- Bracket behind a robot's turret. It carries a spring balancer between two trunnions, and the fixed end of a levelling rod.
- Datum: waist axis at the robot's mounting face; x forward, y left, z up.
- Turret pad at z 316. M16 threads at (−128, 162), (−195, 145), (−235, 60), (−240, −30), (−170, −165), (−222, −165); locating pins at (0, 243) and (−195, −135).
- The turret's left cheek offers a flat 26 × 70 at x 90, y 213, z 755.
- Trunnions: Ø50, on an axis at x −320, z 880; the ears' inner faces are at y 198 and −88.
- The balancer is Ø276, and 280 over its trunnion bosses. It swings 14° one way and 12° the other. It pulls the trunnions forward with up to 22 kN.
- Past the right ear swing a crank, whose end reaches 546 from an axis at x 300, z 880, between y −116 and −86, and a push rod, whose near face is at y −128.
- Rod pivot at x −38, z 1,003: a pair of 40 × 68 × 19 tapered roller bearings between y 302 and 364; 15 kN.
- Outdoor washing is not expected, but dust and drips are. 600 a year.

The balancer's pull acts 564 mm above the sole, so stiffness against tipping forward decides the shape. A flared shell about 24 mm thick, in sand-cast ductile iron, joins two ears, a pillar for the rod pivot and the sole in one piece.

The left ear takes about 10.5 kN forward. A milled pad passes this to the turret's cheek: 10.5 × 564 / 439 = 13.5 kN on 26 × 70 mm, or 7 MPa. The rod's 15 kN, 687 mm up, can raise that to 20 MPa.

Each ear is 28 thick at its bore, which gives 11,000 / (50 × 28) = 8 MPa on the trunnion. The rod pivot is a Ø104 boss, 62 wide, on a corbel and a rib.

The shell dips in a saddle under the balancer. Eight Ø9 holes there hold the casting down for machining, and afterwards drain the saddle. A level ledge lets the drill start square on the sloping wall. One round and one diamond pin locate the sole.

The cradle has no lifting eye. The casting's centre of mass would lie about 370 mm to the side of an M20 eye on the gusset by the right ear, and only some 105 below its ring, so the casting would swing over and pull the eye about 74° off its axis, where DIN 580 allows 45°. The bare casting is lifted on three sleeved slings, through the two trunnion bores and the rod pivot's bore, and the bearings and the balancer are fitted afterwards. Seen from above, the centre of mass lies between these three bores, and it is about 250 mm below the lower two. A sling under the corbel would slide off, as its underside rises outward at 46°.

The model, in CadQuery:

```python
"""Cradle."""

import math
import cadquery as cq

SHOULDER_X, SHOULDER_Z = 300, 880
REAR_LEVER = (-338, 123)
BALANCER_X = -320
BALANCER_Y = 55
DRAFT = 1.5
STOCK = 4  # on machined faces of castings
LEAD = 1
SEAT_UNDER = 0.02
TOOLING_HOLE = 9  # castings are screwed down through these for machining, and those in plain view are plugged
PITCH = {6: 1, 12: 1.75}
TAP_DRILL = {6: 5, 12: 10.2}
CLEAR = {16: 17.5}
SINK = {16: 26}
PIVOT_BEARING_D, PIVOT_BEARING_WIDTH = 68, 19  # 32008
PIVOT_SEAL_D = 68
CIRCLIP_D, CIRCLIP_GROOVE = 71, 2.65  # DIN 472 for a 68 bore, as it sits
CRADLE_SEAT, CRADLE_FOOT = 316, 34
CRADLE_SOLE = [(70, 300, 14), (-300, 300, 290), (-300, -130, 30), (-255, -198, 20), (-146, -198, 14), (-146, -110, 30), (-182, -30, 100), (-182, 182, 170), (70, 182, 14)]
CRADLE_BOLTS = [(-128, 162), (-195, 145), (-235, 60), (-240, -30), (-170, -165), (-222, -165)]
CRADLE_DOWELS = [(0, 243), (-195, -135)]
CRADLE_EAR, TRUNNION_FACE = 143, 171  # from the balancer's middle
LUG_FACE = 364
THRUST_FACE, THRUST_PAD = (90, 213, 755), (26, 70)  # here the cradle bears on the left cheek, under the pull of the balancer
BOSS, BOSS_WIDTH, CAP, CAP_CIRCLE, CONE_DEPTH = 104, 62, 98, 84, 12  # the four capped pivots of the levelling rods


def up(x=0, y=0, z=0):
    return cq.Plane((x, y, z), (1, 0, 0), (0, 0, 1))


def down(x=0, y=0, z=0):
    return cq.Plane((x, y, z), (1, 0, 0), (0, 0, -1))


def left(x=0, y=0, z=0):
    return cq.Plane((x, y, z), (1, 0, 0), (0, 1, 0))


def right(x=0, y=0, z=0):
    return cq.Plane((x, y, z), (1, 0, 0), (0, -1, 0))


def tangents(circles):
    """For each circle (a, b, signed radius) of a loop, the outward normal of the line that leaves it."""
    normals = []
    for (a0, b0, r0), (a1, b1, r1) in zip(circles, circles[1:] + circles[:1]):
        turn = math.atan2(b1 - b0, a1 - a0) - math.acos((r0 - r1) / math.hypot(a1 - a0, b1 - b0))
        normals.append((math.cos(turn), math.sin(turn)))
    return normals


def circles_of(outline):
    """An outline lists corners (a, b, radius) and bosses (a, b, radius, "centre"); this gives the circles that its lines touch."""
    if len(outline) == 1:
        return [outline[0][:3]]
    if sum(p[0] * q[1] - q[0] * p[1] for p, q in zip(outline, outline[1:] + outline[:1])) < 0:
        outline = outline[::-1]
    normals, circles = tangents([(p[0], p[1], p[2] if len(p) > 3 else 0) for p in outline]), []
    for p, m, n in zip(outline, normals[-1:] + normals, normals):
        r = p[2] if len(p) > 3 else math.copysign(p[2], m[0] * n[1] - m[1] * n[0])
        back = 0 if len(p) > 3 else r / (1 + m[0] * n[0] + m[1] * n[1])
        circles.append((p[0] - back * (m[0] + n[0]), p[1] - back * (m[1] + n[1]), r))
    return circles


def contour(outline, level=0, along="z", inset=0):
    """The outline as lines and arcs, square to an axis: (x, y) across z, (x, z) across y, (y, z) across x."""
    def point(c, n):
        return c[0] + c[2] * n[0], c[1] + c[2] * n[1]

    plane, origin = {"x": ("YZ", (level, 0, 0)), "y": ("XZ", (0, level, 0)), "z": ("XY", (0, 0, level))}[along]
    wire = cq.Workplane(plane, origin=origin)
    circles = [(a, b, r - inset) for a, b, r in circles_of(outline)]
    if len(circles) == 1:
        a, b, r = circles[0]
        return wire.moveTo(a, b).circle(r).val()
    normals = tangents(circles)
    wire = wire.moveTo(*point(circles[0], normals[-1]))
    for c, following, m, n in zip(circles, circles[1:] + circles[:1], normals[-1:] + normals, normals):
        way = math.copysign(1, c[2])
        start = math.atan2(m[1], m[0])
        middle = start + way * (way * (math.atan2(n[1], n[0]) - start) % math.tau) / 2
        wire = wire.threePointArc(point(c, (math.cos(middle), math.sin(middle))), point(c, n)).lineTo(*point(following, n))
    return wire.close().val()


def disc(d, a=0, b=0):
    return [(a, b, d / 2, "centre")]


def oblong(a0, a1, b0, b1, r):
    return [(a0, b0, r), (a1, b0, r), (a1, b1, r), (a0, b1, r)]


def stack(sections, along="z", edges=(0, 0)):
    """A ruled loft through (outline, level, inset) sections, with a radius round each end face."""
    wires = [contour(outline, level, along, inset) for outline, level, inset in sections]
    solid = cq.Workplane(obj=cq.Solid.makeLoft(wires, True))
    for radius, end in zip(edges, "<>"):
        if radius:
            solid = solid.faces(end + along.upper()).edges().fillet(radius)
    return solid


def slab(outline, low, high, parting=None, edge=0, along="y"):
    """The outline extruded from low to high, with draft away from the parting if there is one."""
    edges = edge if isinstance(edge, tuple) else (edge, edge)
    if parting is None:
        return stack([(outline, low, 0), (outline, high, 0)], along, edges)
    widest = min(max(parting, low), high)
    return stack([(outline, level, abs(level - widest) * math.tan(math.radians(DRAFT))) for level in sorted({low, widest, high})], along, edges)


def split_slab(outline, low, high, edge=0, along="y"):
    """A wall between two cores that part along its middle."""
    return slab(outline, low, high, (low + high) / 2, edge, along)


def drum(d, low, high, at, edge=0, parting=None):
    return cq.Workplane(obj=slab(disc(d), low, high, parting, edge, "z").val().moved(at.location))


def row_at(rows, s, blend=24):
    """The section at s: straight between the rows, with each crease blended."""
    def straight(s):
        k = max(0, min(len(rows) - 2, sum(r[0] <= s for r in rows) - 1))
        t = (s - rows[k][0]) / (rows[k + 1][0] - rows[k][0])
        return [a + (b - a) * t for a, b in zip(rows[k][1:], rows[k + 1][1:])]

    return [sum(values) / 9 for values in zip(*(straight(s + blend * k / 4) for k in range(-4, 5)))]


def tub(rows, open_x):
    """A smooth flared wall through rows (z, x at its nose, right, left, fullness), cut off flat at open_x."""
    count, wires = round((rows[-1][0] - rows[0][0]) / 28), []
    for k in range(count + 1):
        z = rows[0][0] + (rows[-1][0] - rows[0][0]) * k / count
        nose, y0, y1, full = row_at(rows, z, 36)
        half, points = (y1 - y0) / 2, []
        limit = math.atan2((1 - abs(open_x / nose) ** full) ** (1 / full), open_x / nose)
        for i in range(-10, 11):
            c, s = math.cos(limit * i / 10), math.sin(limit * i / 10)
            r = (abs(c) ** full + abs(s) ** full) ** (-1 / full)
            points.append(cq.Vector(nose * r * c, y0 + half + half * r * s, z))
        wires.append(cq.Wire.assembleEdges([
            cq.Edge.makeSpline(points, parameters=list(range(21))),
            cq.Edge.makeLine(points[-1], points[0])]))
    return cq.Workplane(obj=cq.Solid.makeLoft(wires))


def drill(body, at, points, *steps, above=0):
    """Coaxial steps (diameter, depth) at each point of a plane."""
    top = above + 0.5
    for d, depth in steps:
        body = body.cut(cq.Workplane(at).workplane(offset=top).pushPoints(points).circle(d / 2).extrude(-depth - top))
    return body


def tapped(m, length):
    """Threads so long, drilled three pitches deeper."""
    return (TAP_DRILL[m], length + 3 * PITCH[m]), (m, length)


def seat(body, at, d, depth):
    """A bore finished to size, with a lead-in."""
    body = drill(body, at, [(0, 0)], (d, depth))
    return body.cut(cq.Solid.makeCone(d / 2 + LEAD, d / 2, LEAD, at.origin, at.zDir * -1))


LUG = left(SHOULDER_X + REAR_LEVER[0], LUG_FACE, SHOULDER_Z + REAR_LEVER[1])
CRADLE_TRUNNIONS = [left(BALANCER_X, BALANCER_Y + TRUNNION_FACE, SHOULDER_Z), right(BALANCER_X, BALANCER_Y - TRUNNION_FACE, SHOULDER_Z)]
# The bare casting is slung from the bores of its trunnions and its lug; the robot is lifted by the four brackets on its foot
CRADLE_BOSSES = [left(-165, 258, z) for z in (614, 698)]  # for the user's equipment
CRADLE_TOOLING = [(-185, 760), (-185, 895), (50, 760), (50, 860)]
DRAIN_X, DRAIN_YS, DRAIN_SEAT, DRAIN_LEDGE = -332, range(-60, 116, 25), 558, 18  # a level ledge inside the sloping wall starts the drill square
CAP_SCREWS = [(a * CAP_CIRCLE / math.sqrt(8), b * CAP_CIRCLE / math.sqrt(8)) for a in (-1, 1) for b in (-1, 1)]

inner, outer = BALANCER_Y - CRADLE_EAR, BALANCER_Y - TRUNNION_FACE
lug_x, lug_z = LUG.origin.x, LUG.origin.z

# The saddle's wall
wall = tub([(335, 294, -294, 294, 2), (450, 294, -294, 294, 2), (585, 385, -236, 230, 4), (725, 418, -228, 220, 5)], -84)
room = tub([(325, 270, -270, 270, 2), (460, 270, -270, 270, 2), (598, 360, -212, 205, 4), (745, 394, -206, 196, 5)], -100)
wall = wall.rotate((0, 0, 0), (0, 0, 1), 180)
room = room.rotate((0, 0, 0), (0, 0, 1), 180)
ledge = [(DRAIN_X, y, DRAIN_LEDGE / 2, "centre") for y in (DRAIN_YS[0], DRAIN_YS[-1])]
under, over = (stack([(ledge, DRAIN_SEAT, 0), (ledge, DRAIN_SEAT + rise, -2)]) for rise in (-50, 50))
cradle = wall.cut(room.cut(under)).cut(over)
cradle = cradle.cut(slab(oblong(-600, 200, 300, 800, 1), -400, inner - 14))
cradle = cradle.cut(slab(disc(340, BALANCER_Y, SHOULDER_Z - 30), -600, -280, along="x"))  # saddle under the can
cradle = cradle.cut(slab(oblong(-400, -45, 356, 428, 14), 50, 400, edge=(12, 0)))

# Foot, webs and bosses
cradle = cradle.union(slab(CRADLE_SOLE, CRADLE_SEAT - STOCK, CRADLE_SEAT + CRADLE_FOOT, CRADLE_SEAT - STOCK, (0, 3), "z"))
cradle = cradle.union(slab(oblong(-245, -165, CRADLE_SEAT + 4, 384, 8), -199, -184))  # rest pad
cradle = cradle.union(split_slab([(87, 572, 20), (87, 860, 60), (20, 922, 40), (-150, 922, 200), (BALANCER_X, SHOULDER_Z, 76, "centre"), (-396, 572, 50)], BALANCER_Y + CRADLE_EAR, 244, edge=8))
cradle = cradle.union(split_slab([(225, 340, 9), (297, 340, 9), (297, 590, 40), (225, 680, 9)], -12, 88, edge=6, along="x"))  # pillar
cradle = cradle.union(split_slab([(215, 680, 10), (LUG_FACE - 6, 830, 60), (LUG_FACE - 6, 915, 12), (215, 915, 12)], -128, 12, edge=8, along="x"))  # corbel under the lug
cradle = cradle.union(split_slab([(lug_x, lug_z - 4, BOSS / 2 - 2, "centre"), (-140, 830, 12), (22, 830, 12)], LUG_FACE - BOSS_WIDTH + 3, LUG_FACE - 2, edge=6))
# The casting rests on the flat on top of the lug while it is machined
above_flat = cq.Workplane(up(lug_x, LUG_FACE, lug_z + CAP / 2)).rect(200, 200).extrude(50)
cradle = cradle.union(drum(BOSS, -BOSS_WIDTH, 0, LUG, (2, 0), -BOSS_WIDTH / 2).cut(above_flat))
cradle = cradle.union(cq.Workplane("YZ", origin=THRUST_FACE).rect(*THRUST_PAD).extrude(-12).edges("|X").fillet(4))
cradle = cradle.union(split_slab([(BALANCER_X, SHOULDER_Z, 70, "centre"), (-396, 690, 20), (-292, 430, 60), (-292, 340, 9), (-168, 340, 7), (-250, 470, 200)], outer + 2, inner, edge=5))
for at in CRADLE_BOSSES:
    cradle = cradle.union(drum(40, -20, 0, at, (0, 3), -20))
cradle = cradle.cut(slab([(-108, 848, 10), (2, 848, 10), (-4, 920, 10), (-86, 920, 10)], LUG_FACE - 12, LUG_FACE, LUG_FACE, (4, 0)))
cradle = cradle.cut(slab(oblong(42, 68, 380, 570, 10), 292, 300, 300, (3, 0)))  # flute in the pillar
cradle = cradle.union(drum(108, -10, 0, CRADLE_TRUNNIONS[1], parting=-10))
cradle = cradle.union(slab([(-254, 700, 10), (-472, 700, 12), (-472, 625, 30), (-285, 420, 30), (-254, 420, 10)], -126, inner - 2, edge=4))  # gusset
cradle = cradle.cut(slab([(-296, 680, 12), (-416, 680, 12), (-416, 625, 16), (-296, 495, 12)], -140, outer + 12, edge=(0, 4)))

# Cored rooms
cradle = cradle.cut(cq.Workplane(LUG).workplane(offset=-BOSS_WIDTH - STOCK).circle((PIVOT_SEAL_D + 4) / 2).extrude(STOCK + 2))
cradle = cradle.cut(slab([(190, 715, 10), (326, 840, 20), (326, 885, 10), (190, 885, 10)], -102, -14, edge=8, along="x"))
cradle = cradle.cut(slab(oblong(6, 70, 480, 690, 16), 180, 222, edge=(0, 6)))
cradle = cradle.cut(slab(oblong(12, 64, 375, 600, 16), 200, 262, edge=(0, 6)))

# Sole
cradle = cradle.cut(cq.Workplane(up(z=CRADLE_SEAT)).rect(1500, 1500).extrude(-2 * STOCK))
cradle = drill(cradle, down(z=CRADLE_SEAT), [(x, -y) for x, y in CRADLE_DOWELS], (10 - 0.2, 13), (10, 11))
cradle = drill(cradle, up(z=CRADLE_SEAT + CRADLE_FOOT), CRADLE_BOLTS, (CLEAR[16], CRADLE_FOOT + 2), (SINK[16], 4))

# Tooling holes
cradle = drill(cradle, up(z=DRAIN_SEAT), [(DRAIN_X, y) for y in DRAIN_YS], (TOOLING_HOLE, 68), above=4)  # left open, they drain the saddle
cradle = drill(cradle, left(y=244), [(x, -z) for x, z in CRADLE_TOOLING], (TOOLING_HOLE, 50), above=4)

# Levelling lug: a pair of tapered roller bearings with a circlip between their cups, and a seal
cradle = seat(cradle, LUG, PIVOT_BEARING_D - SEAT_UNDER, BOSS_WIDTH - 1)
cradle = cradle.cut(cq.Workplane(LUG).workplane(offset=-CONE_DEPTH - PIVOT_BEARING_WIDTH).circle(CIRCLIP_D / 2).extrude(-CIRCLIP_GROOVE))
cradle = drill(cradle, LUG, CAP_SCREWS, *tapped(6, 15))
# An M6 thread for a relief valve, and a way on through the wall to the gap between the seal and the cup: old grease leaves here
vent = cq.Plane((lug_x - BOSS / 2, LUG_FACE + 11.5 - BOSS_WIDTH, lug_z), (0, 1, 0), (-1, 0, 0))
cradle = drill(cradle, vent, [(0, 0)], (3, (BOSS - PIVOT_BEARING_D) / 2 + 2), *tapped(6, 8))

# Equipment bosses
for at in CRADLE_BOSSES:
    cradle = drill(cradle, at, [(0, 0)], *tapped(12, 24))

# Trunnions
cradle = cradle.cut(cq.Workplane(CRADLE_TRUNNIONS[0]).circle(112 / 2).extrude(20))
for at in CRADLE_TRUNNIONS:
    cradle = seat(cradle, at, 50, TRUNNION_FACE - CRADLE_EAR + 1)
    cradle = drill(cradle, at, CAP_SCREWS, *tapped(6, 15))

result = cradle
```
